Four air-driven finger actuators of a rehabilitation glove stand on the back of a left hand. This piece carries their roots and ties them to the wrist. Positions are in mm on the piece laid flat: x toward the thumb, y toward the fingers.

- Actuator roots at (-36, -13.5), (-11, -10.5), (12.5, -2) and (43, 6). From each, a sewn tape 16 wide runs about 22 back toward the wrist.
- A wrist band's front edge lies at y = -68 to -69, between x = -18 and 9.
- A thumb piece is sewn underneath from about (6, -42), and leaves toward the thumb.
- A palm strap is sewn on at (35, -14) and (-29, -28).
- The hand bends away by 20° at x = 23, and by 50° beyond x = -40 and x = 50.
- Each actuator's own tape takes its thrust of 23 N, which still tips the root with up to 0.32 N m. The root must be free to move up to 27 forward as the hand closes.
- Worn on skin for long sessions; 30,000 a year.

The piece must be soft on skin, follow the hand's curves and stretch far as the roots move forward. I choose foam rubber faced with stretch jersey, 2 mm thick. It is cut flat on a steel-rule die, and the hand gives it its folds.

The stretch decides the grade. Between the end of the ring finger's tape and the wrist band only some 35 mm of cloth is free, so 27 mm of travel stretches it by about 77%, and by more where the panel narrows. It must be a high-stretch grade, cut with its stretchier way along y. How hard it then pulls the roots back is still to be measured on a closing hand.

The outline follows the neighbours. The front edge steps from finger to finger and passes about 3 mm ahead of each root, so the cloth supports the root but stays off the moving finger. All four tapes lie wholly on the panel, which spreads the tipping load over some 20 mm.

The panel is 106 mm wide at the knuckles, with the last 8 mm on each side curling over the edge of the hand. Behind the tapes it narrows to 30 mm at y = -75, which laps the wrist band by 6 to 7 mm. On the thumb side the edge is cut back diagonally from (50, -31) to (28, -54), so that the thumb can move.

The model, in build123d:

```python
"""Back panel."""

import math
from collections import namedtuple
from build123d import *

MOTOR_D = 24.4
PUMP_FOAM = 3
PUMP_SLEEVE_L = 24
CELL_D = 18.6
CELL_FOAM = 1
CELL_SLEEVE_L = 54
SECTION_L = 21
SECTION_BEND = 22
SECTION_R = SECTION_L / math.radians(SECTION_BEND)
AXIS_H = 11.5  # chain above the cloth
SEAT_W = 7
CLOTH = 2  # foam rubber faced with stretch jersey
FINGER_W, ROOT_W, TAIL, TIP_L, LOOP_W = 25, 21, 24, 22, 10
LOOP_LAP = 6  # both ends of a loop turn in under the stay tape
LOOP_DEEP = {"Finger loop": 15, "Wide loop": 19}  # inside: 61 and 69 round
Fold = namedtuple("Fold", "start radius angle")  # start in the flat, radius of the middle layer, angle toward the inside
HAND = Pos(210.5, 136, 59.5) * Rot(0, 0, -61.5) * Rot(0, -15.5, 0) * Rot(-90, 0, 0)  # X to the fingers, Y to the little finger, Z out of the back
ACROSS = HAND * Rot(0, 0, -90)  # X to the thumb side, Y to the fingers
PANEL_FOLDS = [Fold(-48, 9, 50), Fold(23, 14, 20), Fold(50, 9, 50)]
PANEL_FLAT = [(-48, -17), (-40, -11), (-23, -8.5), (-1, -6), (2, 0), (23, 2), (28, 4), (34, 11), (50, 7), (58, 0), (58, -22), (50, -31),
              (28, -54), (23, -60), (10, -75), (-20, -75), (-30, -52), (-40, -43), (-48, -36)]
GUSSET_FOLDS = [Fold(4, 12, 70)]
GUSSET_FLAT = [(-11, -14, 3), (4, -19), (19, -25), (50, -17, 3), (42, 7, 3), (19, 13), (4, 17), (-11, 16, 3)]
BAND_R, BAND_TOP, BAND_SIDE, BAND_FLARE = 20, (-18, 9), 12, Fold(0, 14, -25)
HOOK_T = 1
STRAP_R, STRAP_FROM, STRAP_TO, STRAP_LAP, STRAP_W, STRAP_Y = 14.5, 35, -29, 6, 18, (-14, -28)
SENSOR_W = 15
SENSOR_STRAP = 1.5
MAGNET_L = 9
SENSOR_FOLD = Fold(26, 10, 40)


def outline(points, plane=Plane.XY):
    """A closed sketch through (x, y) or (x, y, corner radius)."""
    with BuildSketch(plane) as sketch:
        Polygon(*[p[:2] for p in points], align=None)
        for x, y, radius in (p for p in points if len(p) > 2):
            fillet(sketch.vertices().sort_by_distance((x, y, 0))[0], radius)
    return sketch.sketch


def bars(wide, long, plane, places=((0, 0),)):
    with BuildSketch(plane) as sketch:
        with Locations(*places):
            Rectangle(wide, long)
    return sketch.sketch


def spot(place, x=0, y=0, z=0):
    return (place * Pos(x, y, z)).position


def way(place, x=0, y=0, z=0):
    return (spot(place, x, y, z) - place.position).normalized()


def arc(radius, angle):
    """The move along an arc that starts along X and curls toward -Z."""
    return Pos(0, 0, -radius) * Rot(0, angle, 0) * Pos(0, 0, radius)


def fold_length(fold):
    return fold.radius * math.radians(abs(fold.angle))


def on_cloth(folds, s, thick=CLOTH):
    """Where the outer face of folded cloth lies at s in the flat. It lies level at s = 0."""
    def walk(to):
        place, done = Pos(min(folds[0].start, 0), 0, 0), min(folds[0].start, 0)
        for fold in folds:
            if to > fold.start:
                part = min(to - fold.start, fold_length(fold))
                place *= Pos(fold.start - done, 0, 0) * arc(math.copysign(fold.radius, fold.angle) + thick / 2, fold.angle * part / fold_length(fold))
                done = fold.start + part
        return place * Pos(to - done, 0, 0)
    return walk(0).inverse() * walk(s)


def width_at(flat, s):
    crossings = [a[1] + (b[1] - a[1]) * (s - a[0]) / (b[0] - a[0]) for a, b in zip(flat, flat[1:] + flat[:1])
                 if a[0] != b[0] and min(a[0], b[0]) - 1e-6 <= s <= max(a[0], b[0]) + 1e-6]
    return min(crossings), max(crossings)


def folded(flat, folds, thick=CLOTH):
    """A die-cut blank, laid over folds that run along Y. It is sewn flat, and the hand gives it these folds"""
    blank = outline(flat)
    marks = [min(p[0] for p in flat), *(s for f in folds for s in (f.start, f.start + fold_length(f))), max(p[0] for p in flat)]
    with BuildPart() as cloth:
        for k, (a, b) in enumerate(zip(marks, marks[1:])):
            if k % 2:
                steps = 2 + int(abs(folds[k // 2].angle) / 10)
                stations = [a + (b - a) * i / steps for i in range(steps + 1)]
                loft([outline([(y0, 0), (y1, 0), (y1, -thick), (y0, -thick)], Plane(on_cloth(folds, s, thick) * Plane.YZ.location))
                      for s in stations for y0, y1 in [width_at(flat, s)]])
            elif b - a > 0.01:
                stretch = blank & bars(b - a, 1000, Plane.XY, [((a + b) / 2, 0)])
                extrude(on_cloth(folds, a, thick) * Pos(-a, 0, 0) * stretch, thick, dir=way(on_cloth(folds, a, thick), z=-1))
    return cloth.part


def section_fold(depth):
    """The fold under one bellows, of a layer whose middle lies so deep under the chain's axis."""
    return Fold(SEAT_W / 2, SECTION_R - depth, SECTION_BEND)


def back_pattern(start=0, start_w=FINGER_W, tip=False):
    """Blank and fold of the cloth under one bellows, from the middle of one seat to the middle of the next."""
    fold = section_fold(AXIS_H + CLOTH / 2)
    last = fold.start + fold_length(fold)
    end, corner = (last + SEAT_W / 2 + TIP_L, (FINGER_W / 2 - 0.1,)) if tip else (last + SEAT_W / 2, ())
    side = [(start, start_w / 2, *([4] if start else [])), *([(fold.start, start_w / 2), (last, FINGER_W / 2)] if start_w < FINGER_W else []),
            (end, FINGER_W / 2, *corner)]
    return [(x, -y, *r) for x, y, *r in side] + side[::-1], [fold]


def band_pattern():
    """Once round the wrist and over its own end, where hook and loop meet."""
    def corners(start, radius, side, bottom):
        quarter = radius * math.pi / 2
        return [start, start + quarter, start + quarter + side, start + 2 * quarter + side, start + 2 * quarter + side + bottom]
    under = corners(BAND_TOP[1], BAND_R, BAND_SIDE, BAND_TOP[1] - BAND_TOP[0])
    over = [-s for s in corners(-BAND_TOP[0], BAND_R, BAND_SIDE + CLOTH + HOOK_T, BAND_TOP[1] - BAND_TOP[0])]
    flare = over[4] - fold_length(BAND_FLARE)
    folds = [BAND_FLARE._replace(start=flare), *(Fold(s, BAND_R, 90) for s in (over[3], over[1], under[0], under[2]))]
    rows = [(flare - 7.5, -90, -68), (flare, -90, -66), (over[4], -89, -62), (over[3], -77, -46), (over[2], -69, -41), (over[1], -75, -40),
            (over[0], -114, -68),
            (under[0], -114, -69), (under[1], -96, -74), (under[2], -93, -72), (under[3], -89, -63), (under[4], -77, -51)]  # along, wrist edge, hand edge
    corner = lambda row: (7,) if row in (rows[0], rows[-1]) else ()
    return [(r[0], r[1], *corner(r)) for r in rows] + [(r[0], r[2], *corner(r)) for r in rows[::-1]], folds


STRAP = ACROSS * on_cloth(PANEL_FOLDS, STRAP_FROM) * Pos(0, 0, -CLOTH)


def strap_pattern():
    """From the web of the thumb slantwise across the palm to the edge of the hand."""
    inward = -STRAP_R - CLOTH / 2
    span = spot(ACROSS.inverse() * STRAP, z=inward) - Vector(STRAP_TO, 0, inward - CLOTH)
    sag = math.degrees(math.atan2(-span.Z, span.X))
    first = Fold(0, STRAP_R, 180 + sag - PANEL_FOLDS[1].angle)
    second = Fold(fold_length(first) + span.length, STRAP_R, 180 - sag)
    last = second.start + fold_length(second)
    rows = [(-STRAP_LAP, STRAP_Y[0]), (0, STRAP_Y[0]), (fold_length(first), STRAP_Y[0] - 6), (second.start, STRAP_Y[1]), (last + STRAP_LAP, STRAP_Y[1])]
    return [(s, y - STRAP_W / 2) for s, y in rows] + [(s, y + STRAP_W / 2) for s, y in rows[::-1]], [first, second]


def loop_pattern(deep):
    """A lap, a leg, the half round under the finger, a leg and a lap."""
    corner = Fold(LOOP_LAP, 1.5 * CLOTH, 90)
    leg = deep - FINGER_W / 2
    bottom = Fold(corner.start + fold_length(corner) + leg, (FINGER_W - CLOTH) / 2, 180)
    other = corner._replace(start=bottom.start + fold_length(bottom) + leg)
    end = other.start + fold_length(other) + LOOP_LAP
    return [(0, -LOOP_W / 2), (end, -LOOP_W / 2), (end, LOOP_W / 2), (0, LOOP_W / 2)], [corner, bottom, other]


def sensor_strap_pattern():
    end = SENSOR_FOLD.start + fold_length(SENSOR_FOLD) + MAGNET_L
    return [(0, -SENSOR_W / 2, 1), (end, -SENSOR_W / 2, 1), (end, SENSOR_W / 2, 1), (0, SENSOR_W / 2, 1)], [SENSOR_FOLD]


def sleeve_pattern(d, thick, long):
    fold = Fold(2, (d + thick) / 2, 330)
    end = fold.start + fold_length(fold)
    return [(0, -long / 2), (end, -long / 2), (end, long / 2), (0, long / 2)], [fold], thick


PATTERNS = {
    "knuckle_back": back_pattern(-TAIL, ROOT_W),
    "middle_back": back_pattern(),
    "tip_back": back_pattern(tip=True),
    "finger_loop": loop_pattern(LOOP_DEEP["Finger loop"]),
    "wide_loop": loop_pattern(LOOP_DEEP["Wide loop"]),
    "back_panel": (PANEL_FLAT, PANEL_FOLDS),
    "thumb_gusset": (GUSSET_FLAT, GUSSET_FOLDS),
    "wrist_band": band_pattern(),
    "palm_strap": strap_pattern(),
    "sensor_strap": (*sensor_strap_pattern(), SENSOR_STRAP),
    "pump_sleeve": sleeve_pattern(MOTOR_D, PUMP_FOAM, PUMP_SLEEVE_L),
    "cell_sleeve": sleeve_pattern(CELL_D, CELL_FOAM, CELL_SLEEVE_L),
}

result = folded(*PATTERNS['back_panel'])
```
